- Job: carry the load of one foot of a standing figure across the underside of a 1.5 mm sheet deck.
- Datum: the inner face of the box's rear wall. The front wall's inner face is 497.6 away.
- Two M8 foot bolts come up from below through stiffener and deck, 18.8 and 82.8 from the datum, each with a 16 mm washer and a socket for 13 mm flats.
- On one of the two stiffeners, a cross tube 50 wide × 25 high is welded square to its side, right under the deck, centred 446 from the datum.
- Worst load: 99 N m fore and aft at the foot, from a push at the figure's shoulders.
- It is joined to the deck for good and coated with it. 1,200 a year.

The foot's 99 N m is a couple that the deck sheet can't take alone, so it has to reach the front and rear walls. Spread over 0.498 m, that is 200 N at each wall, and 200 × 0.415 = 83 N m at the front bolt.

A 25 × 25 × 3 angle has about 430 mm³ left at the bolt hole, so it sees some 190 MPa even if the deck does no more than keep it from bending sideways. That rules out a comfortable margin in S235; S355 gives one.

The angle is sawn to 496, which leaves 0.8 at each wall for dropping it in. Its hanging leg is as deep as the cross tube, so the tube meets it over its full height. The 9 mm holes lie 15 from the angle's back: the washer stays on the flat, and the socket clears the hanging leg.

The model, in CadQuery:

```python
"""Stiffener, drawn upside down: the deck's underside is z = 0 and the hanging leg points up.
X runs toward the front wall from the middle of the length; the rear wall's inner face is at x = -248.8."""

import cadquery as cq

DECK = 550
BOX = 500
BOX_FRONT = -DECK / 2
BOX_MID = BOX_FRONT + BOX / 2
STIFFENER, STIFFENER_T, STIFFENER_L, STIFFENER_GAUGE = 25, 3, 496, 15  # from wall to wall under each foot
M8_HOLE = 9
FIGURE_Y = 150  # the figure's middle plane
TUBE = 25
BAR_FRONT = FIGURE_Y + 35.5  # rear face of the square posts in the figure's legs
POST_X = 84
POST_Y = BAR_FRONT - TUBE / 2
FOOT_BOLT = 32


def across(plane, spots, d, reach=700):
    """Round bars through the spots of a plane, for holes."""
    return cq.Workplane(plane).pushPoints(spots).circle(d / 2).extrude(reach, both=True)


FOOT_BOLTS = [(i * POST_X, POST_Y + k * FOOT_BOLT) for i in (1, -1) for k in (-1, 1)]
STIFFENER_HOLES = [(BOX_MID - y, STIFFENER_GAUGE) for _, y in FOOT_BOLTS[:2]]


def angle_bar(length):
    return (
        cq.Workplane("YZ")
        .polyline([
            (0, 0),
            (STIFFENER, 0),
            (STIFFENER, STIFFENER_T),
            (STIFFENER_T, STIFFENER_T),
            (STIFFENER_T, STIFFENER),
            (0, STIFFENER),
        ])
        .close()
        .extrude(length / 2, both=True)
    )


angle = angle_bar(STIFFENER_L).cut(across("XY", STIFFENER_HOLES, M8_HOLE, 5))

result = angle
```
